A lineman's 10 mm thick hotstick hook pulls a rubber cable connector off its bushing through this part, with up to 2,224 N for one minute. Measured from the centre of the hook's hole, the pull acts straight outward, and the opposite end is welded to the flat face of a stainless disc, 39 mm across, that lies 12.8 mm away. Rubber is then moulded round both to 10 mm thick over the eye, with the part located on a pin through its hole, which it must not turn on; 100,000 are needed a year in a damp outdoor cabinet.

The pull is in one plane, so a flat blank does the job. Stainless 304 resists the damp and welds to a disc of its own kind. At this volume one stroke of a compound die pierces and blanks it.

The hole is 12 mm, with a flat 5 mm from its centre on the disc's side. The flat stops the plate turning on the mould's pin and still leaves 11 mm for the hook. The eye is 25 mm wide and 3.42 mm thick, so the metal beside the hole is 2 × 6.5 × 3.42 = 44 mm², and 2,224 N gives 50 MPa on average. Bending of the outer bow raises this to an estimated 177 MPa, under the 215 MPa yield but still to be tested.

The foot widens to 36 mm, nearly the disc's width, which gives a long fillet weld on each side. The corners of the step where it widens have 2 mm radii.

CAD program (build123d, mm):

```python
"""Eye plate. The flat in its hole keeps it from turning on the mould's pin."""

from build123d import *

EYE_X = 39.5
EYE_HOLE = 12
PLATE_THICK, PLATE_R, PLATE_FLAT, FOOT_R, FOOT_HIGH = 3.42, 12.5, 5, 18, 4
ANCHOR_X = 23.3
PLATE_ROOT = ANCHOR_X + PLATE_THICK - EYE_X

foot = PLATE_ROOT + FOOT_HIGH
with BuildPart() as plate:
    with BuildSketch() as outline:
        with BuildLine():
            side = Polyline((PLATE_ROOT, 0), (PLATE_ROOT, FOOT_R), (foot, FOOT_R), (foot, PLATE_R), (0, PLATE_R))
            mirror(side, Plane.XZ)
            ThreePointArc((0, -PLATE_R), (PLATE_R, 0), (0, PLATE_R))
        make_face()
        fillet(outline.vertices().group_by(Axis.X)[1], 2)
        with BuildSketch(mode=Mode.SUBTRACT):
            Circle(EYE_HOLE / 2)
            split(bisect_by=Plane.YZ.offset(-PLATE_FLAT))
    extrude(amount=PLATE_THICK / 2, both=True)

result = plate.part
```
